A lifting deck rests on a rubber pad on each jack. Side loads must go into two guide rods and not into the jack. This part links deck and rods.

Datum: the jack's axis, and the underside of the deck's seat.

- Pad 100 mm across and 28 mm high, on a jack head 130 mm across; touch neither
- Rod pins 30 mm diameter, 16 mm long, ending level with the seat's underside, at ±150 mm and 15 mm forward; each rod is 40 mm across below its pin, and a 54 mm washer screwed on the pin's end, beside the 220 mm wide seat, keeps it in
- Two M12 × 40 screws come down through a 3 mm washer and the 20 mm seat, at ±85 mm; the seat's holes are 22 mm, so that the position can be set at assembly
- Side load 5 kN
- The loaded deck tilts by 5 mrad, which mustn't bend the rods
- 120 pieces a year; indoors

A flat plate under the seat can surround the pad and still reach both rods. At 15 mm thick it leaves the 16 mm rod pins 1 mm of float, and it ends 13 mm above the jack's head. A 120 mm hole clears the pad by 10 all round.

The rod holes are 31 mm, giving 0.5 mm of play round each pin. A tilt of 5 mrad shifts the pin by under 0.1 mm through the plate, so the rods stay straight. If one rod took the full 5 kN, the pin would press on its hole with only 11 MPa.

The deck screws thread into the plate itself, using nearly its full thickness. Two M12 at about 40 kN each hold some 12 kN by friction, or 6 kN a screw. That is enough while both rods share the load. If one rod took the full 5 kN fore and aft, the nearer screw would have to hold 5 × (150 + 85) / 170 = 6.9 kN, and the plate would slip round. Bare steel grips at about 0.2 instead of 0.15, which gives 8 kN a screw, so plate and seat must stay unpainted where they meet.

On 3 mm washers the screws can't be pulled up to 40 kN: their 18 mm heads stand over 22 mm holes, and the washers would need some 800 MPa to stay flat. I've asked the washers' designer for 13 × 37 × 6 mm in S355, which brings that to about 200 MPa; an M12 × 40 then still has 14 mm of thread in the plate.

I cut it from S355 by laser, 370 × 170 overall and narrower at the rods. Both rod holes are bored in one set-up to keep their pitch, then the plate is painted, with the face under the seat, the threads and the rod holes masked.

CAD program (build123d, mm):

```python
"""Saddle. Clamped under a deck seat where its rods run free, it leads the deck's side loads into them. It clears the jack and the pad.
The jack's axis is x = y = 0, and forward is +y. The plate's underside lies on z = 0, so the seat's underside is at z = 15."""

from build123d import *

GUIDE_X = 150
GUIDE_Y = 15
SADDLE = (370, 170, 15)
SADDLE_WAIST = 60
SADDLE_END = 35
SADDLE_HOLE = 120
DECK_SCREW = 85
ROD_PIN = 30
ROD_PLAY = 0.5
CUT = Mode.SUBTRACT
BOTH = (-1, 1)


def outline(points, plane=Plane.XY):
    """A closed outline; a corner with a third number is rounded to that radius."""
    area = sum(a[0] * b[1] - b[0] * a[1] for a, b in zip(points, [*points[1:], points[0]]))
    with BuildSketch() as sketch:
        Polygon(*[p[:2] for p in (points if area > 0 else points[::-1])], align=None)
        for x, y, radius in (p for p in points if len(p) == 3):
            fillet(sketch.vertices().sort_by_distance((x, y, 0))[0], radius)
    return plane * sketch.sketch


def boss(d, z0, z1, at=((0, 0),), plane=Plane.XY, mode=Mode.ADD):
    """Cylinders from z0 to z1 above a plane."""
    with Locations(*[plane.location * Pos(x, y, (z0 + z1) / 2) for x, y in at]):
        Cylinder(d / 2, abs(z1 - z0), mode=mode)


def bore(d, z0, z1, at=((0, 0),), plane=Plane.XY):
    boss(d, z0, z1, at, plane, CUT)


def bored_seat(d, thickness):
    """A bored seat on a plate's origin, with its lead-in."""
    with Locations((0, 0, thickness)):
        CounterSinkHole(d / 2, d / 2 + 1, counter_sink_angle=90)


GUIDES = [(side * GUIDE_X, GUIDE_Y) for side in BOTH]
DECK_SCREWS = [(side * DECK_SCREW, 0) for side in BOTH]


def yoke(size, waist, end):
    """Wide round a jack, and narrow at both its guides."""
    side = [(waist, -size[1] / 2, 15), (size[0] / 2, GUIDE_Y - end, 25), (size[0] / 2, GUIDE_Y + end, 25), (waist, size[1] / 2, 15)]
    return outline(side + [(-x, y, r) for x, y, r in side[::-1]])


with BuildPart() as saddle:
    extrude(yoke(SADDLE, SADDLE_WAIST, SADDLE_END), amount=SADDLE[2])
    bore(SADDLE_HOLE, 0, SADDLE[2])
    with Locations(*GUIDES):
        bored_seat(ROD_PIN + 2 * ROD_PLAY, SADDLE[2])
    bore(12, 0, SADDLE[2], DECK_SCREWS)

result = saddle.part
```
